We need the body of a robot's second wrist joint, 75 mm across. Its barrel lies along z and its port along +x, crossing at zero. A 70 mm gear enters from z = −50 and seats at −22 on eight M3 screws on a 64 mm circle. Behind it sits an 18 × 24 × 3 mm shaft seal. The motor's 50 mm stator lies from −14 to 0, and a bearing plate lands at +7 on three M3 threads at 31 mm radius, at 60, 180 and 300°. The cap's rim slopes 22°, crosses the axis at +24 and is highest over the port. The port ends at x = 75.6 on a 64 mm spigot, 8 mm long, with six radial M3 threads 3.7 mm inside that end, at 40, 90, 150, 210, 270 and 330° from +z toward +y. Wires pass from port to cap. Torque peaks at 28 Nm from the motor, and at 34 Nm when the brake slips; IP54; 4,000 a year.

The body is open on three sides, and each inside can be drawn out through its own opening. That suits die casting in A380 with three slides, which at 4,000 a year beats milling a deep T from solid. Cored faces have 1.2° of draft, and the gear, seal, stator and plate seats get about 0.5 mm of stock and are machined. The outside is powder coated.

The barrel's wall is 2.5 mm round the gear's bore and 3.1 mm just behind the gear's seat; from there the draft thins it toward the cap's rim, to 2.5 mm at the low side and 1.9 mm over the port. Bosses behind the gear's seat take its eight screws. A window about 28 mm wide through the barrel's wall lets the wires rise from the port to the cap.

The port ends in a collar 6.8 mm long and 73 mm outside, which leaves a groove for a sealing ring. At the brake's 34 Nm each of its six screws carries 34 / 0.032 / 6 = 177 N. Two have cap heads in counterbores; four are countersunk.

The part in FreeCAD (millimetres):

```python
"""Long port housing."""

import math
import FreeCAD as App
import Part
from FreeCAD import Vector

FOREARM_SIDE = 7
WRIST_SIDE = 133.3
PITCH = {3: 0.5}
CLEAR = {3: 3.4}
LEAD_IN = 0.4
STOCK, DRAFT = 0.5, 1.2  # of the die castings
RIM_SLOPE = 22
BAND = 1
PLATE_PILOT = 1.5
POST_STUD = 6
EAR = 6.4

# The small joint. Its origin is where its two axes cross: the cap is toward +z, the output toward -z, the port toward +x.
radius = 37.5
out = 50  # to the housing's output end
seam = 7.5  # between two housings
blend = 12  # of barrel and port, at the side
rim = 24
post_r = 31
posts = (60, 180, 300)
# From here on: the inside
wall_r = 34.4
web = 2.5
boss_r = 25.3
ribs = (112.5, 247.5)
ledge = -22  # the gear's seat
gear_r = 35
gear_length = 19
bolt_count, bolt_r, bolt_d, bolt_length = 8, 32, 3, 25
stator_r = 25
stack = 14
winding = 4
journal_r = 7.5
seal = (3, 3)  # height and width of a shaft seal
window = (28, -8, 26)  # width, from, to

stack_from = ledge + web + 1.5 + winding
stack_to = stack_from + stack
seat = stack_to + winding + 1.5 + PLATE_PILOT
land_r = journal_r + 1.5

LONG_PORT = WRIST_SIDE - FOREARM_SIDE - out - seam  # of wrist 2
COLLAR = 6.8
SPIGOT_R = 32
SPIGOT = 8
SEAM_SCREW_AT = 3.7
PLAIN_ANGLES, SUNK_ANGLES = (90, 270), (40, 150, 210, 330)  # one screw stands out of step, so a seam closes one way only
PLAIN_SEAT_R, PLAIN_COUNTERBORE, SUNK_TOP_R, SUNK_HEAD = 33.3, 6, 36.3, 5.5

X, Z = Vector(1, 0, 0), Vector(0, 0, 1)


def tan(degrees):
    return math.tan(math.radians(degrees))


def polar(r, degrees, z=0):
    return Vector(r * math.cos(math.radians(degrees)), r * math.sin(math.radians(degrees)), z)


def bolt_places(z=0):
    return [polar(bolt_r, (k + 0.5) * 360 / bolt_count, z) for k in range(bolt_count)]


def placed(shape, placement):
    return shape.transformed(placement.toMatrix())


def outline(points):
    """A wire through corners (x, y); a third number rounds that corner."""
    places = [Vector(p[0], p[1], 0) for p in points]
    corners = []
    for k, place in enumerate(places):
        rounding = points[k][2] if len(points[k]) == 3 else 0
        if not rounding:
            corners.append([place])
            continue
        back = (places[k - 1] - place).normalize()
        ahead = (places[(k + 1) % len(places)] - place).normalize()
        half = back.getAngle(ahead) / 2
        inward = (back + ahead).normalize()
        reach = rounding / math.tan(half)
        corners.append([place + back * reach, place + inward * (rounding / math.sin(half) - rounding), place + ahead * reach])
    edges = []
    for before, corner in zip(corners[-1:] + corners[:-1], corners):
        edges.append(Part.makeLine(before[-1], corner[0]))
        if len(corner) == 3:
            edges.append(Part.Arc(*corner).toShape())
    return Part.Wire(edges)


def turned(points):
    """A half section (radius, z), revolved about z."""
    section = outline(points).rotated(Vector(), X, 90)
    return Part.Face(section).revolve(Vector(), Z, 360)


def block(length, width, corner, height, taper):
    """A bar from x = 0 that stands on z = 0 and narrows upward."""
    wires = []
    for z in (0, height):
        inset = z * tan(taper)
        x1, x2, y, r = inset, length - inset, width / 2 - inset, max(corner - inset, 0)
        wires.append(outline([(x1, -y, r), (x2, -y, r), (x2, y, r), (x1, y, r)]).translated(Vector(0, 0, z)))
    return Part.makeLoft(wires, True, True)


def tapped(d, depth):
    """A blind thread that goes down from z = 0, with the tap drill's run-out and point."""
    pitch = PITCH[d]
    core, end = (d - pitch) / 2, depth + 2 * pitch
    return turned([(0, 0), (d / 2, 0), (d / 2, -depth), (core, -depth), (core, -end), (0, -end - core * tan(20))])


def drill(piece, hole, places):
    """Takes a hole out of the piece, at each place."""
    return piece.cut([placed(hole, place) for place in places])


def into_port(x):
    return App.Placement(Vector(x, 0, 0), App.Rotation(Vector(0, 1, 0), -90))


def seam_places(seam, r, angles):
    """Screws round a screwed seam, whose plane lies on the collar's end and looks into the collar."""
    return [seam * App.Placement(polar(r, a, SEAM_SCREW_AT), App.Rotation(Z, polar(1, a))) for a in angles]


def drill_collar(piece, seam):
    clear, head = CLEAR[3] / 2, SUNK_HEAD / 2
    plain = turned([(0, -3), (clear, -3), (clear, 0), (PLAIN_COUNTERBORE / 2, 0), (PLAIN_COUNTERBORE / 2, 4), (0, 4)])
    sunk = turned([(0, -6), (clear, -6), (clear, clear - head), (head + 1.3, 1.3), (0, 1.3)])
    piece = drill(piece, plain, seam_places(seam, PLAIN_SEAT_R, PLAIN_ANGLES))
    return drill(piece, sunk, seam_places(seam, SUNK_TOP_R, SUNK_ANGLES))


def tee(out, port):
    """Barrel and port of one diameter. Their blend is wide at the sides and tight in the two crotches."""
    r, wide, crotch = radius, blend, {-1: radius + 2.5, 1: radius + 0.5}
    far = {way: 2 * reach - wide for way, reach in crotch.items()}
    barrel = Part.makeCylinder(r, out + 2 * r, Vector(0, 0, -out)).rotated(Vector(), Z, 180)
    branch = Part.makeCylinder(r, port).rotated(Vector(), Vector(1, 1, 1), 120)
    faces = [f for f in barrel.Faces if isinstance(f.Surface, Part.Plane)]
    faces.append(max(branch.Faces, key=lambda f: f.CenterOfMass.x))
    for body, opening in (
        (barrel, [(0, -wide), (2 * r, -far[-1]), (2 * r, far[1]), (0, wide)]),
        (branch, [(wide, 0), (far[1], 2 * r), (-1, 2 * r), (-1, -2 * r), (far[-1], -2 * r)]),
    ):
        corners = [Vector(x, -2 * r, z) for x, z in opening]
        cutter = Part.Face(Part.makePolygon(corners + corners[:1])).extrude(Vector(0, 4 * r, 0))
        side_face = [f for f in body.Faces if isinstance(f.Surface, Part.Cylinder)][0]
        faces += side_face.cut(cutter).Faces
    quarter = [1.0, math.sqrt(0.5), 1.0]  # the weights of a quarter circle
    weights = [[u * v for u in quarter] for v in quarter]
    for side in (-r, r):
        arcs = []
        for way, reach in crotch.items():
            net = [[Vector(0, side, way * wide), Vector(0, side, 0), Vector(wide, side, 0)]]
            net += [[Vector(r, y, way * reach), Vector(r, y, way * r), Vector(reach, y, way * r)] for y in (side, 0)]
            surface = Part.BSplineSurface()
            surface.buildFromPolesMultsKnots(net, [3, 3], [3, 3], [0.0, 1.0], [0.0, 1.0], False, False, 2, 2, weights)
            faces.append(surface.toShape())
            arcs.append(surface.uIso(0).toShape())
        faces.append(Part.Face(Part.Wire([*arcs, Part.makeLine(Vector(0, side, -wide), Vector(0, side, wide))])))
    sewn = Part.Compound(faces)
    sewn.sewShape()
    return Part.makeSolid(Part.Shell(sewn.Faces))


def port_end(port):
    return port + COLLAR


def housing_skin(port):
    """The outside as cast, with stock on both ends."""
    above = Part.makeBox(200, 200, 200, Vector(-100, -100, 0))
    above = placed(above, App.Placement(Vector(0, 0, rim), App.Rotation(Vector(0, 1, 0), -RIM_SLOPE)))
    return tee(out + STOCK, port_end(port) + STOCK).cut(above)


def motor_room():
    """All that is cored from the cap's side: the stator's tube and the ribbed ring round it."""
    floor, hub, hub_r, top, lean = ledge + web, ledge + seal[1] + 1.5, land_r + seal[0] + 2, seat + STOCK, tan(DRAFT)
    bore_r, tube_r, rise = stator_r - STOCK, stator_r + web - STOCK, 2 * radius
    room = turned([
        (0, hub), (hub_r, hub), (hub_r + 1, floor), (bore_r - (top - floor) * lean, floor, 1), (bore_r, top), (tube_r, top),
        (tube_r + (top - floor) * lean, floor, 1), (wall_r, floor, 1), (wall_r + rise * lean, floor + rise), (0, floor + rise)])
    bosses = [((k + 0.5) * 360 / bolt_count, boss_r, 2 * bolt_d + 1, ledge + 3 * bolt_d + 1.5) for k in range(bolt_count)]
    standing = [(angle, boss_r, 8, top) for angle in posts]
    walls = [(angle, stator_r + 0.3, 3.4, seat - 4) for angle in ribs]
    for angle, inner_r, width, height in bosses + standing + walls:
        bar = block(radius - inner_r, width, 1.2, height - floor + 1, DRAFT)
        room = room.cut(placed(bar, App.Placement(polar(inner_r, angle, floor - 1), App.Rotation(Z, angle))))
    # the motor leads' notch
    notch = block(8, 10, 0, top + 1 - stack_to, 3 * DRAFT)
    notch = placed(notch, App.Placement(Vector(stator_r + 1 - 4, 0, top + 1), App.Rotation(X, 180)))
    return room.fuse(notch).removeSplitter()


def gear_room():
    """All that is cored from the output's side: the gear's bore and the shaft seal's seat."""
    mouth, floor, seal_r, lip = -out - 2, ledge - STOCK, land_r + seal[0] - STOCK, ledge + seal[1] - STOCK
    room = turned([
        (0, mouth), (gear_r - 0.25, mouth), (gear_r - 0.25 - (floor - mouth) * tan(DRAFT), floor, 0.5), (seal_r, floor), (seal_r - 0.2, lip),
        (land_r + 1, lip), (land_r + 0.8, lip + 3), (0, lip + 3)])
    # pins core the thick places where a post and a screw's boss run together
    pin = turned([(0, 0), (2, 0), (1.6, 10, 1), (0, 10)])
    pins = [pin.translated(polar(post_r - 2.5, a, floor)) for a in posts if a != 180]
    return room.multiFuse(pins).removeSplitter()


def port_room(port):
    """All that is cored from the port's side, down to the barrel's wall, and the wires' window through that wall."""
    mouth = into_port(port_end(port) + 2)
    width, low, high = window
    mouth_r = SPIGOT_R - 0.3
    room = placed(Part.makeCone(mouth_r, mouth_r - port * tan(DRAFT), port), mouth)
    room = room.cut(Part.makeCylinder(radius - 0.2, 2 * radius, Vector(0, 0, -radius)).rotated(Vector(), Z, 180))
    opening = block(high - low, width, 6, 9, 3 * DRAFT)
    opening = placed(opening, into_port(radius + 1) * App.Placement(Vector(low, 0, 0), App.Rotation()))
    return room.fuse(opening).removeSplitter()


port = LONG_PORT

end = into_port(port_end(port))
seal_r = land_r + seal[0]
body = housing_skin(port)
for room in (motor_room(), gear_room(), port_room(port)):
    body = body.cut(room)
# Output end: face, gear seat and seal seat
body = body.cut(turned([
    (0, -out - 1), (radius + 1, -out - 1), (radius + 1, -out), (gear_r + LEAD_IN, -out), (gear_r, -out + LEAD_IN), (gear_r, ledge),
    (seal_r + LEAD_IN, ledge), (seal_r, ledge + LEAD_IN), (seal_r, ledge + seal[1]), (0, ledge + seal[1])]))
body = drill(body, tapped(bolt_d, bolt_length - gear_length + 1.2), [App.Placement(p, App.Rotation(X, 180)) for p in bolt_places(ledge)])
# Cap end: stator seat, and the faces and threads for the bearing plate
body = body.cut(turned([
    (0, stack_from), (stator_r, stack_from), (stator_r, seat - LEAD_IN), (stator_r + LEAD_IN, seat),
    (post_r + EAR / 2 + 0.2, seat), (post_r + EAR / 2 + 0.2, seat + 1), (0, seat + 1)]))
body = drill(body, tapped(3, POST_STUD + 1), [App.Placement(polar(post_r, a, seat), App.Rotation()) for a in posts])
# Port: a collar with radial holes
body = body.cut(placed(turned([
    (0, -1), (radius + 1, -1), (radius + 1, COLLAR), (radius - BAND, COLLAR), (radius - BAND, 0), (SPIGOT_R + LEAD_IN, 0),
    (SPIGOT_R, LEAD_IN), (SPIGOT_R, SPIGOT + 0.5), (0, SPIGOT + 0.5)]), end))
body = drill_collar(body, end)

result = body.removeSplitter()
Part.show(result)
```
